On a toy robot's chest, a child bolts on a gear that must spin freely however hard the bolt is driven. This part is the bearing between them. Distances are forward from the face of the chest's boss.

- Boss: 16 across, with a 10.6 hole; clear all round for 8 behind its face.
- Bolt: 10 mm thread, collar 18.5 across, driven at 0.2 N m and pulled with 70 N.
- Gear: its floor is 2 thick with a 16.3 bore, and it needs 0.4 of end float. Drive force at the teeth is 10 N.
- A keeper ring, 19 across, 1.4 thick with a 13 mm hole, goes on in front and must stay on for good, so that gear and bearing come off as one.
- It should hardly show next to gears of any colour.
- Volume: 120,000 a year.

The bolt has to clamp something solid while the gear runs free, so this is a rigid spacer 5.4 mm long: a 1.6 mm flange against the boss, 2.4 mm of running sleeve, and 1.4 mm for the ring. The sleeve is one gear floor plus the 0.4 mm float. At 16 mm across it leaves 0.3 mm in the gear's bore.

A skirt 4 mm deep reaches back over the boss with 0.2 mm clearance, which centres the gear before the child has started the bolt.

Clear polycarbonate hardly shows beside any colour, and it welds. The ring drops over a 12.8 mm spigot onto the sleeve's shoulder. A small ridge there, 0.35 mm high, melts under ultrasound and joins them for good, with no glue near the bearing.

It is moulded with its parting at the flange: one side forms the sleeve, the other the skirt and bore. No slides are needed.

CAD program (CadQuery, mm):

```python
"""Gear bush. The gear's clear bearing: a cup that fits over the chest's boss, a flange, and a sleeve that the bolt clamps."""

import cadquery as cq

wall = 2
lead_in = 0.4
director_width, director_height = 0.6, 0.35  # the energy director of an ultrasonic weld, drawn as moulded: it melts until the two faces meet
boss_d = 16
bore_d = 10.6
end_float = 0.4
bush_d, bush_flange, bush_cup_d, bush_cup_depth = 21.5, 1.6, 19.6, 4
sleeve_d = 16
bush_ring_height = 1.4
bush_spigot_d = 12.8
bush_length = bush_flange + wall + end_float + bush_ring_height


def turned(points, rounds=()):
    """A body of revolution about Z through points (radius, z); rounds: (number of the point, radius of its fillet)."""
    profile = cq.Sketch().polygon([*points, points[0]])
    for corner, radius in rounds:
        profile = profile.reset().vertices(cq.selectors.NearestToPointSelector((*points[corner], 0))).fillet(radius)
    return cq.Workplane("XZ").placeSketch(profile.reset()).revolve(360, (0, 0, 0), (0, 1, 0))


shoulder, cup = bush_length - bush_ring_height, boss_d / 2 + 0.2
land, half = (sleeve_d + bush_spigot_d) / 4, director_width / 2
director = [(land + half, shoulder), (land, shoulder + director_height), (land - half, shoulder)]
bush = turned([(bore_d / 2 + lead_in, 0), (cup, 0), (cup + 0.15, -bush_cup_depth), (bush_cup_d / 2 - 0.1, -bush_cup_depth), (bush_cup_d / 2, 0), (bush_d / 2, 0), (bush_d / 2, bush_flange),
               (sleeve_d / 2, bush_flange), (sleeve_d / 2, shoulder), *director, (bush_spigot_d / 2, shoulder), (bush_spigot_d / 2, bush_length), (bore_d / 2, bush_length), (bore_d / 2 + 0.06, lead_in)],
              [(2, 0.4), (3, 0.4), (5, 0.4), (8, 0.2), (13, 0.2)])

result = bush
```
